Design the ring that sets the distance between stator discs in the upper part of a turbopump. The discs are 0.2 mm thick, come as two loose halves, and have a Ø73.8 rim. From the underside of one disc to the next is 6.8 mm. A rotor of Ø69.2 spins inside at 75,000 rpm; outside is a casing with a Ø76 bore.

The part below ends in a lip, Ø74 inside and 0.5 mm high, round its disc. Offer the same lip to whatever comes above, which is another ring or a wave washer of 73.8 × 70.4 mm. The washer presses the stack with 80 N, and all of that must pass through the disc rims. If the rotor bursts, this ring is the first wall. It works in high vacuum. Four go in each pump, so 4,800 a year.

The ring is turned from 6061 tube, which needs no coating in vacuum.

Its bore is 70 mm, for 0.4 mm of clearance at the rotor's tips. Outside it is 75.9 mm, a loose slide in the casing. That leaves almost 3 mm of wall as a first barrier.

From seat to seat the ring is 6.6 mm, which with a 0.2 mm disc makes the 6.8 mm pitch. The top lip gathers the two half discs. The foot is rebated to Ø73.92, so it drops inside the lip below with 0.04 mm of play all round and centres the stack. The rebate is 0.5 mm high, but the foot stands on a 0.2 mm disc, so lip and rebate stay 0.2 mm apart and the 80 N goes through the rims.

CAD program (FreeCAD, mm):

```python
"""Tall spacer."""

import FreeCAD as App
import Part
from FreeCAD import Vector

BORE_R = 35
RIM_R = 37
STACK_R = 38
STATOR_T = 0.2
LIP = 0.5
TALL = 6.8

SPACER_R, REBATE_R, REBATE = STACK_R - 0.05, RIM_R - 0.04, 0.5
pitch = TALL

seat = pitch - STATOR_T

body = Part.makeCylinder(SPACER_R, seat + LIP)
bore = Part.makeCylinder(BORE_R, seat + LIP)
recess = Part.makeCylinder(RIM_R, LIP, Vector(0, 0, seat))
rebate = Part.makeCylinder(STACK_R, REBATE).cut(Part.makeCylinder(REBATE_R, REBATE))

result = body.cut(bore).cut(recess).cut(rebate).removeSplitter()
Part.show(result)
```
